This node holds a corner of a toy's solar panel on a rack of tubes. Take its centre as datum.

- Along +x and -x: plain tubes, bore 6.5 mm, outside 8.8 mm, ends 5.5 mm from the centre.
- Along +y: a tube of the same size and position, with four inner keys. They reach in to a 5.4 mm circle near its mouth, which draft narrows to 5.27 mm at 7 mm inside, and their flanks stand 1.45 mm from the centre lines. They must stop the tube turning.
- Along +z: a socket in the panel's back, its mouth 5.5 mm from the centre and 8.4 mm deep. It is 6.55 mm wide from 0.3 to 2.9 mm inside the mouth, then narrows by 1.2 degrees a side.

A child makes and undoes every joint by hand, at 10 to 20 N each. Dry use, 0 to 40 °C; 200,000 a year.

Four joints on three axes call for a small block with four pegs. I mould it in ABS, in two plates that open along z, so the three pegs in the xy plane lie in the parting face and need no slides.

The body is an 11 mm cube, which puts its faces 5.5 mm from the centre. A 13.8 mm ball trims its corners. Each peg is a cross, 7.6 mm long with arms 2.8 mm wide. Two arms measure 6.58 mm and grip; two are relieved to 6.3 mm, so a tube springs oval instead of stretching. The keys run in the flutes with 0.05 mm on each flank. On the three flat pegs, a 5.2 mm cap closes the flutes at the tip. A 5.3 mm cap would still enter the 5.4 mm key circle. Pushed home, though, the cap lies where that circle has narrowed to 5.27 mm, so at 5.3 mm it would be 0.03 mm tight on the keys and stretch the tube. At 5.2 mm it has 0.07 mm to spare across the keys.

The peg along z has to draw from the mould. It is parallel for 2.6 mm at its root, where the socket grips, and tapers beyond. A core from below and a 2 mm hole through this peg keep the walls even.

The part in CadQuery (millimetres):

```python
"""Four-way connector."""

import math
import cadquery as cq

DRAFT = 0.6  # degrees
GRIP_DRAFT = 1.2  # beside the land of a peg, socket or bearing
PLAY = 0.1
CUBE = 11  # across a connector's flats
BALL = 13.8
PEG_D = 6.58
PEG_RELIEF = 6.3  # over the two clear arms
PEG_ARM = 2.8
PEG_L = 7.6
PEG_NOSE = 1.1
PEG_CAP = (5.2, 1.3)  # closes the flutes at the tip, and clears a tube's keys where draft has narrowed them
FLUTE_R = 0.5
GRIP_LAND = 2.6  # pegs and sockets along a mould's pull are parallel for this length
PEG_CORE = 2  # in pegs along a mould's pull
HOLE_D = 5.68  # at its waist
LEAN = math.tan(math.radians(DRAFT))
GRIP_LEAN = math.tan(math.radians(GRIP_DRAFT))


def post(d, tip, root, lean=LEAN):
    """A round boss or core along z: d across at the tip, wider by its draft at the root."""
    length = abs(root - tip)
    way = cq.Vector(0, 0, 1 if root > tip else -1)
    cone = cq.Solid.makeCone(d / 2, d / 2 + lean * length, length, cq.Vector(0, 0, tip), way)
    return cq.Workplane(obj=cone)


def flutes(plane, grow=0):
    """Outlines the two flutes on the +x side of a peg, joined by the relief of the arm between them."""
    side = PEG_ARM / 2 - grow
    bend = PEG_ARM / 2 + FLUTE_R
    mid = bend - (FLUTE_R + grow) * math.sqrt(0.5)
    relief = PEG_RELIEF / 2 - grow
    rim = PEG_D / 2 + 0.2 + grow
    arm_end = math.sqrt(relief**2 - side**2)
    rim_end = math.sqrt(rim**2 - side**2)
    return (
        plane.moveTo(side, rim_end)
        .lineTo(side, bend)
        .threePointArc((mid, mid), (bend, side))
        .lineTo(arm_end, side)
        .threePointArc((relief, 0), (arm_end, -side))
        .lineTo(bend, -side)
        .threePointArc((mid, -mid), (side, -bend))
        .lineTo(side, -rim_end)
        .threePointArc((rim, 0), (side, rim_end))
        .close()
    )


def upright_peg(root, tip):
    """A peg along z: parallel at its root, with draft beyond. Its flutes run out at the tip"""
    land = root + GRIP_LAND
    length = tip - land
    body = (
        cq.Workplane("XY", origin=(0, 0, root))
        .circle(PEG_D / 2)
        .extrude(GRIP_LAND)
        .union(post(PEG_D - 2 * GRIP_LEAN * length, tip, land, GRIP_LEAN))
        .faces(">Z")
        .edges()
        .fillet(PEG_NOSE / 2)
    )
    straight = flutes(cq.Workplane("XY", origin=(0, 0, root))).extrude(GRIP_LAND)
    start = flutes(cq.Workplane("XY", origin=(0, 0, land)))
    drafted = flutes(start.workplane(offset=length), LEAN * length).loft()
    for cutter in (straight, drafted):
        body = body.cut(cutter).cut(cutter.rotate((0, 0, 0), (0, 0, 1), 180))
    return body


def peg():
    root = cq.Workplane("YZ", origin=(CUBE / 2 - PLAY, 0, 0))
    body = root.circle(PEG_D / 2).extrude(PEG_L + PLAY).faces(">X").edges().fillet(PEG_NOSE)
    cutter = flutes(cq.Workplane("YZ", origin=(CUBE / 2 - PLAY, 0, 0))).extrude(PEG_L + PLAY)
    cap = (
        cq.Workplane("YZ", origin=(CUBE / 2 + PEG_L, 0, 0))
        .circle(PEG_CAP[0] / 2)
        .extrude(-PEG_CAP[1])
        .faces(">X")
        .edges()
        .chamfer(PEG_NOSE / 2)
    )
    return body.cut(cutter).cut(cutter.rotate((0, 0, 0), (1, 0, 0), 180)).union(cap)


angles = (0, 90, 180)

half = CUBE / 2
ball = cq.Workplane("XY").sphere(BALL / 2).rotate((0, 0, 0), (0, 0, 1), 45)
body = cq.Workplane("XY").rect(CUBE, CUBE).extrude(half, both=True, taper=DRAFT).intersect(ball)
side_peg = peg()
for angle in angles:
    body = body.union(side_peg.rotate((0, 0, 0), (0, 0, 1), angle))
body = body.union(upright_peg(half, half + PEG_L))
body = body.cut(post(HOLE_D - 0.2, half - 2, -half))  # cored from below
body = body.cut(post(PEG_CORE, half - 2, half + PEG_L))

result = body
```
